Closing the top of an earthed steel tube in a plasma head, this part holds a live pin at up to 10 kV and lets in 2.5 m³/h of air; heights are from the tube's top face. The tube has a 22.2 mm bore with an O-ring 3.5 mm down, M3 threads 21 mm in front of and behind the axis, and inside it an alumina tube of 17 mm bore that ends 9 mm down and must receive the air. The brass pin is 8 mm thick with a flat 2.75 mm right of the axis, to be clocked by this part, and a knurled 5 mm spigot above its shoulder 55 mm down; a 5 mm lead reaches it from above, a 2.5 mm quartz rod passes 6.2 mm to the right, an 8 mm sensor stands 23.5 mm to the right, and an M6 air elbow comes from the left 13 mm up. Yearly need: 150.

Distance does the insulating. I turn the cap from PPSU rod, which stands warmth and high voltage, and give it a 9.2 mm stem that reaches down to the pin. The stem has no side opening. From the pin's shoulder the shortest way through air, up and over the alumina's end to the tube, is about 49 mm, or 5 mm per kilovolt.

The pin's spigot is pressed into a 4.95 mm bore. Past its shoulder the stem runs on for 8 mm as a one-sided lip that lies against the flat with 0.05 mm play and sets the pin's angle.

Air enters a brass-lined side port, because an M6 thread in plastic would wear. It meets a 3.5 mm passage beside the stem. That passage is drilled from the top, so its upper mouth needs a plug. A 22.1 mm shoulder centres the cap and meets the O-ring, and the 50 mm flange is notched for the sensor.

CAD program (OpenSCAD, mm):

```openscad
// Insulator cap. Its z = 0 is the shoulder's underside, 7 mm below the tube's top face;
// the heights in the constants count from the nozzle's tip, which puts that face at 258.

$fn = 96;
eps = 0.01;

LEAD = 0.5;  // lead-in chamfer
CLEAR_M3 = 3.4;
TUBE_FLANGE_D = 50;
TUBE_FLANGE_T = 6;
TUBE_BOLT_R = 21;
CAP_BOLTS = [[0, TUBE_BOLT_R], [0, -TUBE_BOLT_R]];
CERAMIC_D = 22;
PIN_TOP = 210;

// the pin's flat lies against the cap's lip, which sets the pin's angle
PIN_FLAT = 2.75;
KEY_PLAY = 0.05;
KEY_Z = 195;

CAP_Z = 251;
CAP_D = 34;
CAP_FLANGE_T = 5;
CAP_TOP = 279;
CAP_BORE = 4.95;
LEAD_BORE = 6;

STEM_D = 9.2;
STEM_Z = 203;

AIR_D = 3.5;
AIR_R = 6.5;
AIR_Z = 271;
AIR_SEAT = 15.5;
AIR_SPOT = 12;
AIR_INSERT_D = 7;
AIR_INSERT_L = 6;

ROD_HOLE = 2.6;
ROD_R = 6.2;
DECK_Z = 252;
SENSOR_X = 23.5;
SENSOR_NOTCH = 10;
TUBE_TOP = DECK_Z + TUBE_FLANGE_T;

CAP_OUT = [
    [STEM_D / 2, KEY_Z],
    [STEM_D / 2, CAP_Z],
    [CERAMIC_D / 2 - LEAD, CAP_Z],
    [CERAMIC_D / 2 + 0.05, CAP_Z + 1.5],
    [CERAMIC_D / 2 + 0.05, TUBE_TOP],
    [TUBE_FLANGE_D / 2, TUBE_TOP],
    [TUBE_FLANGE_D / 2, TUBE_TOP + CAP_FLANGE_T],
    [CAP_D / 2, TUBE_TOP + CAP_FLANGE_T],
    [CAP_D / 2, CAP_TOP - 1],
    [CAP_D / 2 - 1, CAP_TOP]
];
CAP_IN = [
    [CAP_BORE / 2, KEY_Z],
    [CAP_BORE / 2, PIN_TOP],
    [LEAD_BORE / 2, PIN_TOP],
    [LEAD_BORE / 2, CAP_TOP]
];

// The face between two turned outlines, the height `base` at z = 0.
module half_section(outside, inside, base) {
    translate([0, -base])
        polygon(concat(outside, [for (i = [len(inside) - 1 : -1 : 0]) inside[i]]));
}

module drill(d, depth) {
    translate([0, 0, -depth])
        cylinder(d = d, h = depth + eps);
}

// A place whose z axis points away from the cap's axis.
module radial(angle, r, z) {
    rotate([0, 0, angle])
        translate([r, 0, z])
            rotate([0, 90, 0])
                children();
}

flange = TUBE_TOP + CAP_FLANGE_T - CAP_Z;

difference() {
    rotate_extrude()
        half_section(CAP_OUT, CAP_IN, CAP_Z);

    translate([PIN_FLAT + KEY_PLAY - STEM_D, -STEM_D / 2 - eps, KEY_Z - CAP_Z - eps])
        cube([STEM_D, STEM_D + 2 * eps, STEM_Z - KEY_Z + eps]);

    for (p = CAP_BOLTS)
        translate([p[0], p[1], flange])
            drill(CLEAR_M3, CAP_FLANGE_T + eps);

    translate([SENSOR_X, 0, flange])
        drill(SENSOR_NOTCH, CAP_FLANGE_T + eps);

    translate([ROD_R, 0, CAP_TOP - CAP_Z])
        drill(ROD_HOLE, CAP_TOP - CAP_Z + eps);

    translate([-AIR_R, 0, CAP_TOP - CAP_Z])
        drill(AIR_D, CAP_TOP - CAP_Z + eps);

    radial(180, CAP_D / 2, AIR_Z - CAP_Z)
        drill(AIR_SPOT, CAP_D / 2 - AIR_SEAT);

    radial(180, AIR_SEAT, AIR_Z - CAP_Z) {
        drill(AIR_INSERT_D, AIR_INSERT_L);
        drill(AIR_D, AIR_SEAT - AIR_R);
    }
}
```
